Four solar cells lie side by side in a thin laminate, and this conductor joins one cell's front to the next one's back, so that their voltages add up. Each cell is 11.7 mm wide in the string's direction and 0.2 mm thick, with a 1.1 mm gap to its neighbour; taking the middle of the gap as datum, the cells begin at ±0.55 mm and their undersides are level. The front contact is a busbar 2 mm wide and 0.03 mm high along the whole cell width, and the back is all contact. There is 0.2 mm of room above the busbar and 0.45 mm of soft sheet under the cells. It carries up to 220 mA, and must not touch a cell's edge, which would short it. With three in each panel, 150,000 are needed a year.

This is flat copper wire, 1.5 x 0.1 mm, tinned so that it solders readily. It is narrower than the 2 mm busbar, so it shades nothing extra, and it takes half of the 0.2 mm of room above. Over its 23.1 mm the resistance is 0.0000175 x 23.1 / 0.15 = 2.7 mΩ, a loss of 0.6 mV at 220 mA.

The one step rises 0.33 mm: the cell's 0.2, the busbar's 0.03 and the ribbon's own 0.1. It does so within 0.5 mm, in the middle of the gap. With 0.25 mm bends, the ribbon is flat again about 0.2 mm before each cell's edge.

Each end laps 11 mm onto its cell. That collects current along nearly the whole busbar and stops 0.7 mm short of the far edge.

A feeder steps the wire and cuts it to length, so there is no waste and no blanking die.

The model, in FreeCAD:

```python
"""Link ribbon."""

import math

import FreeCAD as App
import Part
from FreeCAD import Vector

EVA_T = 0.45
CELL_PITCH = 12.8
CELL_W = 11.7
CELL_T = 0.2
ELECTRODE_T = 0.03
RIBBON_W, RIBBON_T, RIBBON_R = 1.5, 0.1, 0.25
RIBBON_LAP = 11
RIBBON_RAMP = 0.5
CELL_Z = EVA_T + RIBBON_T
TAPE_Z = CELL_Z + CELL_T + ELECTRODE_T + RIBBON_T
UNDER = CELL_Z - RIBBON_T / 2
OVER = TAPE_Z - RIBBON_T / 2
LINK_END = (CELL_PITCH - CELL_W) / 2 + RIBBON_LAP

# Each bend starts and ends one setback away from its corner
ramp_angle = math.atan2(OVER - UNDER, RIBBON_RAMP)
setback = RIBBON_R * math.tan(ramp_angle / 2)

x = -RIBBON_W / 2
lower_center = Vector(x, -RIBBON_RAMP / 2 - setback, UNDER + RIBBON_R)
upper_center = Vector(x, RIBBON_RAMP / 2 + setback, OVER - RIBBON_R)


def side_edges(offset):
    """Edges of one side of the ribbon, offset upwards from its middle."""
    angles = (0, ramp_angle / 2, ramp_angle)
    normals = [Vector(0, -math.sin(a), math.cos(a)) for a in angles]
    lower = [lower_center - n * (RIBBON_R - offset) for n in normals]
    upper = [upper_center + n * (RIBBON_R + offset) for n in reversed(normals)]
    start = Vector(x, -LINK_END, UNDER + offset)
    end = Vector(x, LINK_END, OVER + offset)
    return [
        Part.LineSegment(start, lower[0]).toShape(),
        Part.Arc(*lower).toShape(),
        Part.LineSegment(lower[2], upper[0]).toShape(),
        Part.Arc(*upper).toShape(),
        Part.LineSegment(upper[2], end).toShape(),
    ]


def end_edge(y, z):
    """Edge across the thickness of the ribbon at one of its ends."""
    return Part.LineSegment(
        Vector(x, y, z - RIBBON_T / 2), Vector(x, y, z + RIBBON_T / 2)
    ).toShape()


bottom = side_edges(-RIBBON_T / 2)
top = side_edges(RIBBON_T / 2)
outline = Part.Wire(
    bottom
    + [end_edge(LINK_END, OVER)]
    + top[::-1]
    + [end_edge(-LINK_END, UNDER)]
)

result = Part.Face(outline).extrude(Vector(RIBBON_W, 0, 0))
Part.show(result)
```
